The tail of our one-person vehicle needs a cover that a technician can take off by hand to reach batteries and power electronics. It must continue the body's surface.

Heights are from the floor, lengths from the drive axle. Ahead, the cover meets the plastic deck, whose flat top is 505 mm high and ends 218 mm ahead of the axle. At each side, 286 mm from the middle, it meets a fairing that follows a round of 188 mm radius, centred straight above the axle, 240 mm high. From 92 mm ahead of the axle the fairing's edge leaves that round and falls straight to a point 281 mm ahead and 298 mm high, where it runs into a hollow of 110 mm radius. Behind, a steel panel leaning 10° offers two M6 threads, 140 mm to each side, 177 mm behind and 271 mm high, with soft pads 4 mm thick, squeezed to 3.6 mm.

Leads inside reach 350 mm, and about 400 mm at the front edge, where they come in from the deck. The cover carries no load beyond handling, and meets dry weather with some spray. The welded frame may be a millimetre out. 20 a year, and little money for tooling.

At 20 a year an injection mould can't pay, so the cover is vacuum-formed from ABS over a plug and trimmed on a router. A 3 mm wall is stiff enough for a curved shell that only has to be handled.

Forming decides the lower edge. The tail is widest about 246 mm above the floor and turns under below that, where the sheet would lock on the plug. I trim at 254 mm, which still leaves about 18 mm below the screws' middles, and 14 mm below their holes.

The seam with the deck starts across the flat top, then sweeps forward down the flanks, so the opening is wider low down, where the batteries are. Most of the seam has a gap of about 1 mm.

Two 9 mm holes take M6 hand screws and allow 1.5 mm of frame error sideways and in height. Fore and aft the cover moves with the panel: if that sits a millimetre ahead, the cover's edge touches the deck at the low front corners, where the gap is only 0.6 mm, and must be dressed there at fitting. The front edge stays plain: two separate tongues, glued beneath it, hook under the deck, so no tool is needed there.

The part in build123d (millimetres):

```python
"""Hatch. z counts from the floor; y runs to the rear, and y = 0 lies 390 mm ahead of the drive axle."""

import functools
import math
from build123d import *

SIDES = (1, -1)
UP = (0, 0, 1)
RIGHT = (-1, 0, 0)
STANDING = (Align.CENTER, Align.CENTER, Align.MIN)
CLEAR = {3: 3.4, 4: 4.5, 5: 5.5, 6: 6.6, 8: 9}  # clearance holes
WALL = 3
SEAM_X, SEAM_GAP = 286, 1
BAND_DRAFT = 3
FRONT_POD, REAR_POD = (-416, 163, 108), (390, 240, 188)
SILL_Z = 163
FAIRING = [FRONT_POD, (-228, SILL_Z - 90, -90), (135, SILL_Z - 70, -70), REAR_POD, (55, 394, -110), (-265, 443, -200)]
FLOOR_Z, PEDESTAL_Z = 220, 505
NOSE = (*FRONT_POD[:2], FLOOR_Z - FRONT_POD[1])
SWEEP = (-256, FLOOR_Z + 130, -130)  # the footwell curves up into the pedestal
BROW = (-77, PEDESTAL_Z - 25, 25)
CROWN = (275, PEDESTAL_Z - 110, 110)
TAIL = (426, 246, 150)
SPINE = [NOSE, TAIL, CROWN, BROW, SWEEP]
PEDESTAL_X, PEDESTAL_LEAN = 204, 10  # half-width of the top; slope of the flanks
DECK_ROWS = [(-416, -416, -16, 28, 0), (-330, -330, -24, 22, 0), (-256, -250, -26, 16, 0), (-178, -150, -20, 10, 0), (-140, -90, -8, 4, 0), (-120, -45, 0, 0, 0),
             (-102, -5, 0, 0, 0), (-77, 10, 0, 0, 0), (70, 68, 0, 0, 0), (175, 135, 0, 0, 0.03), (275, 230, -12, 0, 0.15),
             (360, 310, -36, 0, 0.27), (450, 420, -55, 0, 0.28), (530, 520, -50, 0, 0.12), (562, 564, -45, 0, 0)]
DECK_CORNER = 36
HATCH_Z = 254
HATCH_EDGE = [(128, 235), (68, 290), (76, 365), (118, 458), (172, 482), (172, 520)]  # the seam between deck and hatch, seen from the side
HATCH_EDGE_R = [0, 45, 200, 30, 12, 0]
TAIL_LEAN = 10
PAD_FITTED = 3.6
TAIL_SCREWS = (140, 315)  # for the hatch and for the fairings


def tan(degrees):
    return math.tan(math.radians(degrees))


def polar(radius, degrees):
    return radius * math.cos(math.radians(degrees)), radius * math.sin(math.radians(degrees))


def at(point, z_dir=UP, x_dir=None):
    return Plane(origin=tuple(point), z_dir=tuple(z_dir), x_dir=x_dir).location


def grown(circles, by):
    return [(u, v, r + by) for u, v, r in circles]


def tangents(circles):
    """For each circle of an anticlockwise chain: where the outline arrives, the middle of its arc, and where it leaves."""
    ways = [math.atan2(b[1] - a[1], b[0] - a[0]) - math.asin((b[2] - a[2]) / math.dist(a[:2], b[:2])) for a, b in zip(circles, circles[1:] + circles[:1])]
    arcs = []
    for (u, v, r), come, go in zip(circles, ways[-1:] + ways, ways):
        turn = math.copysign(math.copysign(1, r) * (go - come) % math.tau, r)
        arcs.append([(u + r * math.sin(come + turn * t), v - r * math.cos(come + turn * t)) for t in (0, 0.5, 1)])
    return arcs


def chain(circles):
    """The face inside a chain of circles."""
    arcs, edges = tangents(circles), []
    for arc, following in zip(arcs, arcs[1:] + arcs[:1]):
        edges += [Edge.make_three_point_arc(*arc), Edge.make_line(arc[2], following[0])]
    return Face(Wire(edges))


def rounded(corners, radii):
    """The face inside a polygon with rounded corners."""
    with BuildLine() as line:
        FilletPolyline(corners, radius=radii, close=True)
    return Face(line.wire())


def flank_x(z):
    """Half the width of the pedestal."""
    return PEDESTAL_X + (PEDESTAL_Z - z) * tan(PEDESTAL_LEAN)


TAIL_WAY = Vector(0, *polar(1, TAIL_LEAN))
TAIL_SEAT = REAR_POD[2] - (TAIL_SCREWS[1] - SEAM_X) * tan(BAND_DRAFT)
TAIL_AT = at(Vector(0, *REAR_POD[:2]) + TAIL_WAY * (TAIL_SEAT - WALL - PAD_FITTED), TAIL_WAY, RIGHT)  # rear face of the tail panel; its rubber pads are squeezed
on_tail = lambda where: TAIL_AT * Pos(-where[0], where[1])  # its own x runs to the right


def top_line(circles, nose, tail):
    """Points (y, z) along the inside of the skin, a quarter of a millimetre apart: from under the nose, over the top, to the tail."""
    wire = chain(grown(circles, -WALL)).outer_wire()
    count = round(wire.length * 4)
    points = [(p.X, p.Y) for p in wire.positions([k / count for k in range(count)])]
    ends = [(u + polar(r - WALL, angle)[0], v + polar(r - WALL, angle)[1]) for (u, v, r), angle in ((nose, 262), (tail, -4))]
    first = min(range(count), key=lambda k: math.dist(points[k], ends[0]))
    points = points[first:] + points[:first]
    if points[4][1] < points[0][1]:
        points = points[:1] + points[:0:-1]
    return points[:min(range(count), key=lambda k: math.dist(points[k], ends[1])) + 1]


def between(a, b, t):
    return [u + (v - u) * t for u, v in zip(a, b)]


def flowing(rows, step):
    """Rows at even steps, on curves that pass through the given ones and never overshoot them."""
    spans = [(b[0] - a[0]) * 0.8 + (b[1] - a[1]) * 0.2 for a, b in zip(rows, rows[1:])]
    rates = [[(v - u) / h for u, v in zip(a, b)] for a, b, h in zip(rows, rows[1:], spans)]
    slopes = [rates[0], *([2 * p * q / (p + q) if p * q > 0 else 0 for p, q in zip(a, b)] for a, b in zip(rates, rates[1:])), rates[-1]]
    for k, h in enumerate(spans):
        count = max(round(h / step), 4)
        for t in (i / count for i in range(count)):
            yield [(1 + 2 * t) * (1 - t) ** 2 * a + t * (1 - t) ** 2 * h * p + t * t * (3 - 2 * t) * b + t * t * (t - 1) * h * q for a, b, p, q in zip(rows[k], rows[k + 1], slopes[k], slopes[k + 1])]
    yield rows[-1]


def deck_section(spine, seam, crown_out, foot_out, sink, turned_under):
    """One section from seam to seam: flat crown, rounded shoulder, straight flank, hollow foot."""
    valley = between(seam, REAR_POD[:2], sink)
    levels = (FLOOR_Z - WALL, FRONT_POD[1] + FRONT_POD[2] - WALL) if turned_under else (spine[1], valley[1])
    crown_x, foot_x = [flank_x(z) + out - WALL * math.hypot(1, tan(PEDESTAL_LEAN)) for z, out in zip(levels, (crown_out, foot_out))]
    crown, foot = (crown_x, *spine), (foot_x, *valley)
    share = DECK_CORNER / math.hypot(math.dist(crown, foot), 3 * DECK_CORNER)
    half = [(crown_x / 2, *spine), (crown_x - DECK_CORNER, *spine), crown, between(crown, foot, share), between(crown, foot, 0.5), between(crown, foot, 1 - 1.3 * share),
            foot, ((foot_x + SEAM_X) / 2, *between(valley, seam, 0.5)), (SEAM_X - 3, *seam), (SEAM_X + 3, *seam), (SEAM_X + 8, *seam)]
    poles = [(-x, y, z) for x, y, z in half[::-1]] + [tuple(p) for p in half]
    return Wire([Edge.make_bspline(poles, [0] * 3 + list(range(len(poles) - 2)) + [len(poles) - 3] * 3, 3)])


@functools.cache
def deck_face():
    """The inside of the body's upper skin, of which the hatch is the rear part: one surface from nose to tail."""
    spine, seam = top_line(SPINE, NOSE, TAIL), top_line(FAIRING, FRONT_POD, REAR_POD)
    find = lambda line, y: next(k for k in range(len(line)) if line[k][0] >= y and line[k][1] > FRONT_POD[1])
    rows = [(find(spine, ys), find(seam, ye), *sizes) for ys, ye, *sizes in DECK_ROWS]
    nose = [(rows[0][0] * t, rows[0][1] * t, *rows[0][2:]) for t in (0, 0.3, 0.6, 0.8)]
    rows = [*nose, *rows, (len(spine) - 1, len(seam) - 1, *rows[-1][2:])]
    along = lambda line, k: between(line[int(k)], line[min(int(k) + 1, len(line) - 1)], k % 1)
    return Shell.make_loft([deck_section(along(spine, i), along(seam, k), *sizes, i < rows[len(nose)][0]) for i, k, *sizes in flowing(rows, 64)]).face()


@functools.cache
def deck_skin():
    """The inner surface, and an outer one a wall's thickness off it."""
    inner, across, along = deck_face(), [k / 38 for k in range(39)], [k / 200 for k in range(201)]
    outer = Shell.make_loft([Wire([Edge.make_spline([inner.position_at(u, v) + inner.normal_at(u, v) * WALL for u in across], parameters=across)]) for v in along]).face()
    return Solid(Shell([inner, outer, *map(Face.make_surface_from_curves, inner.edges(), outer.edges())]))


def hatch_side(gap):
    """Seen from the side: what lies ahead of the hatch's seam (gap < 0) or behind it (gap > 0)."""
    edge, far = [(y + gap, z - gap / 2) for y, z in HATCH_EDGE], math.copysign(700, gap)
    return rounded([(edge[0][0], 0), *edge, (far, edge[-1][1]), (far, 0)], [0, *HATCH_EDGE_R, 0, 0])


HATCH_SCREWS = [on_tail((s * TAIL_SCREWS[0], 0)) * Pos(0, 0, PAD_FITTED + WALL) for s in SIDES]

with BuildPart() as hatch:
    add(deck_skin())
    with Locations((0, 0, HATCH_Z)):
        Box(2 * SEAM_X - SEAM_GAP, 1400, 400, align=STANDING, mode=Mode.INTERSECT)
    extrude(Plane.YZ * hatch_side(SEAM_GAP / 2), amount=SEAM_X + 5, both=True, mode=Mode.INTERSECT)
    with Locations(HATCH_SCREWS):
        Cylinder(CLEAR[8] / 2, 4 * WALL, mode=Mode.SUBTRACT)

result = hatch.part
```
